This piece shields a prosthetic forearm's control board from below, carries its two switches, and closes the shell where the limb ends and may lean with 20 N. From the limb's face, the centreline and the board's underside: the board is 41 mm wide and runs from 4.5 to 50.5 mm, with a tab on the little-finger side to 64.6 mm; two of its screws, at 45.5 mm and 17.3 mm either side, may be shared, and the shell has an M3 insert 20.1 mm up. On the thumb side go a rocker (cut-out 13.5 × 8.5 mm, panel 0.8 to 2 mm) and a 12 mm button 23 mm deep; on the other side plugs enter from below at 10.7 (charger), 20.7 (sensor) and 62.4 mm (hand servo), 12.5, 17 and 15 mm off the centreline, and a status light shines down at 24.5 mm, 11.5 mm off. The gripper's lead is plugged in before this piece goes on; it leaves at 47.6 mm, 7.8 mm off on the thumb side, and ends in a 2.6 × 7.8 mm servo plug. A servo nearby may reach 50 °C; ten a year.

Both switches sit in the side wall below the board: the rocker's cut-out stands 13.5 mm high, and the button reaches 23 mm inward. The box is therefore deep on the thumb side, about 25 mm inside, and its floor rises at 37.5° toward the other edge, clear of the button. Under the board's tab it is a shallow step.

Walls are 1.6 mm, which the rocker's snaps accept. The rear wall is 4 mm, as the limb leans on it, and follows the shell's inside with 0.3 mm of play. Its one M3 screw sits in a 1.8 mm recess, so the head does not touch the limb.

Two posts reach up to the board and share its front screws. The charger's and sensor's sockets have one window, the hand servo's plug and the gripper's lead have openings of their own, the status light has a 2.5 mm hole, and two slots take a cable tie that relieves the outgoing lead.

PETG suits the warm servo nearby. It prints standing on the rear wall, which makes the limb's face the smooth one. The front wall and the two posts then overhang and need support, which comes out through the open top.

CAD program (CadQuery, mm):

```python
"""Board cover.

x runs toward the hand, y toward the thumb and z up. The limb's face is at x = -117, the centreline at y = 0 and the board's underside at z = 31.4.
Places on the board are given in its own frame, where y runs the other way.
"""

import math
import cadquery as cq

PLAY = 0.4  # a side, round the sockets and plugs; also over the cable tie's thickness
CLEAR = 3.4
SHELL_WALL = 3
SHELL_ROWS = [(-295, 34, 28, 68), (-245, 33, 28, 67.5), (-200, 31.5, 28, 64.5), (-150, 29, 28, 60), (-105, 27, 29, 57.5),
              (-70, 26.5, 29, 57), (-42, 27.5, 28, 58), (-15, 30.5, 24, 59), (12, 32.5, 21, 60)]
SHELL_FULLNESS, SHELL_SKIRT = 2.2, 80
ROCKER_SWITCH_CUT_L = 13.5  # cut-out length
ROCKER_SWITCH_CUT_W = 8.5  # cut-out width
PANEL_PUSH_BUTTON_BARREL = 12  # barrel thread, major diameter
BOARD_T = 1.6
BOARD_Z = 33
BOARD_TAB = (-52.4, 9)  # carries the hand servo's plug: its end and its inner edge
BOARD_SCREWS = [(x, y) for x in (-88, -71.5) for y in (-17.3, 17.3)]  # the front two hold the cover as well
HEADER_AT = (-54.6, 15)  # the hand servo's: the only place on the board that a servo's plug fits
PLUG = (2.6, 7.8, 14)
# Sockets: place, size and offset
CHARGE_SOCKET = ((-106.3, 12.5), (9.9, 5.75), -0.5)  # JST XH, as 2S balance chargers have it
SENSOR_SOCKET = ((-96.3, 17), (7.9, 4.5), -0.55)  # JST PH, as muscle sensors have it: its keyed shroud takes no servo's or charger's plug
LEAD_SOCKET_AT = (-69.4, -7.8)  # Molex Micro-Latch, for the gripper's extension lead: its plug doesn't fit the hand servo's header
SOCKET_ROOM = 1  # in the cover's window, at each end of a socket
STATUS_LED = (-92.5, 11.5)
COVER_X, COVER_W, COVER_WALL, COVER_TOP = (-117, -64.5), 45, 1.6, 35.2
COVER_EDGE, COVER_SLOPE, COVER_LOW, COVER_STEP = 29.5, 37.5, 5, 25.5  # the floor falls from the near edge to its lowest; under the board's tab it is level
BULKHEAD_T, POST_D, POST_T = 4, 9, 2  # the cover's rear wall closes the shell, and the limb ends behind it
COVER_SCREW_Z = 51.5
COVER_SCREW_SEAT = 1.8
ROCKER_AT, BUTTON_AT = (-107, 17), (-93, 20.5)  # x, z in the cover's wall on the thumb's side
TIE_X = -79
TIE_STRAP = (2.5, 1)
TIE_LOOP = [(18, COVER_LOW - 1.3), (COVER_W / 2, COVER_LOW - 1.3), (COVER_W / 2, COVER_LOW + 4), (18, COVER_LOW + 4)]


def oval(x, z, half, up, down, n, count):
    """A closed section across x, through count points. n: 2 is an ellipse, 4 is nearly square."""
    turns = [math.radians(k - 90) for k in range(361)]
    power = lambda v: math.copysign(abs(v) ** (2 / n), v)
    fine = [cq.Vector(x, half * power(math.cos(t)), z + (up if math.sin(t) > 0 else down) * power(math.sin(t))) for t in turns]
    run = [0]
    for a, b in zip(fine, fine[1:]):
        run.append(run[-1] + (b - a).Length)
    points = []
    for k in range(count):
        s = run[-1] * k / count
        i = sum(r <= s for r in run) - 1
        points.append(fine[i] + (fine[i + 1] - fine[i]) * ((s - run[i]) / (run[i + 1] - run[i])))
    return cq.Wire.assembleEdges([cq.Edge.makeSpline(points, periodic=True, parameters=list(range(count + 1)))])


def even(rows, count):
    """Rows at even steps, on curves that pass through the given ones and never overshoot them."""
    steps = [math.dist(a[:3], b[:3]) for a, b in zip(rows, rows[1:])]
    rates = [[(v - u) / h for u, v in zip(a, b)] for a, b, h in zip(rows, rows[1:], steps)]
    slopes = [rates[0], *([2 * p * q / (p + q) if p * q > 0 else 0 for p, q in zip(a, b)] for a, b in zip(rates, rates[1:])), rates[-1]]
    for i in range(count):
        s, k = i * sum(steps) / (count - 1), 0
        while k < len(steps) - 1 and s > steps[k]:
            s, k = s - steps[k], k + 1
        t, h = s / steps[k], steps[k]
        yield [(1 + 2 * t) * (1 - t) ** 2 * a + t * (1 - t) ** 2 * h * p + t * t * (3 - 2 * t) * b + t * t * (t - 1) * h * q
               for a, b, p, q in zip(rows[k], rows[k + 1], slopes[k], slopes[k + 1])]


def shell_form(wall):
    """A smooth solid through rows of x, z, half width and height up."""
    rows = [(x, mid, half - wall, top - mid - wall) for x, half, mid, top in SHELL_ROWS]
    sections = [oval(x, z, half, up, SHELL_SKIRT - wall, SHELL_FULLNESS, 20) for x, z, half, up in even(rows, 12)]
    return cq.Workplane(obj=cq.Solid.makeLoft(sections))


def bar(x0, x1, points, radii):
    """A polygon in y and z, extruded from x0 to x1, with rounded corners; radii go by the corner's number."""
    body = cq.Workplane("YZ", origin=(x0, 0, 0)).polyline(points).close().extrude(x1 - x0)
    for k, radius in radii.items():
        corner = cq.selectors.NearestToPointSelector(((x0 + x1) / 2, *points[k]))
        body = body.edges(corner).fillet(radius)
    return body


def cover_form(inset, back):
    """The cover's outside, or with an inset its inside: a wedge under the board, and a shallow end under the board's tab."""
    half, slope = COVER_W / 2 - inset, math.tan(math.radians(COVER_SLOPE))
    edge = COVER_EDGE + inset * (math.hypot(1, slope) - slope)
    foot = lambda z: (-half + (edge - z - inset) / slope, z + inset)
    tab_side = 2 - BOARD_TAB[1] - inset
    front = COVER_X[1] - inset
    wedge = bar(back, front,
                [(-half, COVER_TOP), (-half, edge), foot(COVER_LOW), (half, COVER_LOW + inset), (half, COVER_TOP)],
                {2: 6 - inset, 3: 2.4 - inset})
    end = bar(front, BOARD_TAB[0] + 2 - inset,
              [(-half, COVER_TOP), (-half, edge), foot(COVER_STEP), (tab_side, COVER_STEP + inset), (tab_side, COVER_TOP)],
              {3: 2.4 - inset})
    return wedge.union(end)


def rods(points, d, height):
    return cq.Workplane("XY").pushPoints(points).circle(d / 2).extrude(height)


back, wall, face = COVER_X[0], COVER_X[0] + BULKHEAD_T, BOARD_Z - BOARD_T
posts = BOARD_SCREWS[2:]

slab = cq.Workplane("XY").box(BULKHEAD_T, 100, 100, centered=False).translate((back, -50, COVER_EDGE))
cover = cover_form(0, back).union(shell_form(SHELL_WALL + 0.3).intersect(slab))
cover = cover.cut(cover_form(COVER_WALL, wall).cut(rods(posts, POST_D, face)))

# wells for the screws that it shares with the board
cover = cover.cut(rods(posts, 6.2, face - POST_T)).cut(rods(posts, CLEAR, face))

# the cover screw's head lies below the face that the limb meets
rear = cq.Workplane("YZ", origin=(back, 0, COVER_SCREW_Z))
cover = cover.cut(rear.pushPoints([(0, 3)]).slot2D(6 + 6.4, 6.4, 90).extrude(COVER_SCREW_SEAT))
cover = cover.cut(rear.circle(CLEAR / 2).extrude(BULKHEAD_T))

# ways to the plugs and the light, and one window for the charger and the sensor
board = cq.Plane(origin=(0, 0, face - 2), xDir=(1, 0, 0), normal=(0, 0, -1))  # parts face down, into the cover
cover = cover.cut(
    cq.Workplane(board).pushPoints([HEADER_AT, LEAD_SOCKET_AT]).rect(PLUG[0] + 2 * PLAY, PLUG[1] + 2 * PLAY).extrude(face)
)
for (x, y), (length, width), offset in (CHARGE_SOCKET, SENSOR_SOCKET):
    cover = cover.cut(
        cq.Workplane(board).center(x, y + offset).rect(length + 2 * SOCKET_ROOM, width + 2 * PLAY).extrude(face)
    )
cover = cover.cut(cq.Workplane(board).center(*STATUS_LED).circle(1.25).extrude(face))

# the switch and the button
side = cq.Workplane("XZ", origin=(0, COVER_W / 2, 0))
cover = cover.cut(side.pushPoints([ROCKER_AT]).rect(ROCKER_SWITCH_CUT_W, ROCKER_SWITCH_CUT_L + 0.2).extrude(COVER_WALL))
cover = cover.cut(side.pushPoints([BUTTON_AT]).circle(PANEL_PUSH_BUTTON_BARREL / 2 + 0.1).extrude(COVER_WALL))

# two slots for the cable tie
y, z, t = TIE_LOOP[0][0], TIE_LOOP[2][1], TIE_STRAP[1] + PLAY
cover = cover.cut(
    cq.Workplane("YZ", origin=(TIE_X, 0, 0))
    .polyline([(y - t, 0), (y, 0), (y, z), (COVER_W, z), (COVER_W, z + t), (y - t, z + t)])
    .close()
    .extrude(TIE_STRAP[0] / 2 + 0.25, both=True)
)

result = cover
```
